- Lies under the screw heads that clamp a robot's cast aluminium elbow to its reducer, and keeps them from sinking in.
- Twelve M4 × 20 screws of class 12.9, on a 57 mm circle. Their heads are 7 mm across.
- They pass 11 mm of casting, then enter threads 6 mm deep in the reducer; at least 4 mm must be engaged.
- The joint must hold twice the drive's 157 N m by friction alone.
- The casting yields at about 200 MPa. Its seat is machined flat.
- Room on the seat, from the joint's axis: a cable tube's collar reaches 28 mm across, and other fittings begin at 72 mm across.
- Inside a closed housing, with little moisture.
- One per arm, so 300 a year.

Start with the clamp. Twelve M4 screws at about 6.7 kN give 80 kN. With a friction of 0.15 at 28.5 mm radius that holds some 340 N m, against the 314 asked. So every screw needs its full torque.

A 7 mm head over a 4.5 mm hole bears on only 23 mm², nearly 300 MPa, which would crush the casting. One steel ring under all the heads offers about 1,740 mm² and brings the mean down to 46 MPa.

I make it 67 mm outside and 45 mm inside, so each head sits wholly on it and both neighbours stay clear. At 4 mm thick it leaves 20 − 11 − 4 = 5 mm of thread in the reducer.

C45 takes the pressure under the heads. A ring this simple is cut by laser from plate, the twelve holes are drilled, and blackening is enough protection indoors.

CAD program (CadQuery, mm):

```python
"""J3 load ring."""

import cadquery as cq

CLEARANCE = {2.5: 2.9, 3: 3.4, 4: 4.5, 5: 5.5, 6: 6.6, 8: 9}

out_pcd = 57
out_screw = 4

J3_LOAD_RING = (67, 45, 4)
outer, inner, thick = J3_LOAD_RING

result = (
    cq.Workplane("XY")
    .circle(outer / 2)
    .circle(inner / 2)
    .extrude(thick)
    .faces(">Z")
    .workplane(origin=(0, 0, thick))
    .polarArray(out_pcd / 2, 0, 360, 12)
    .hole(CLEARANCE[out_screw])
)
```
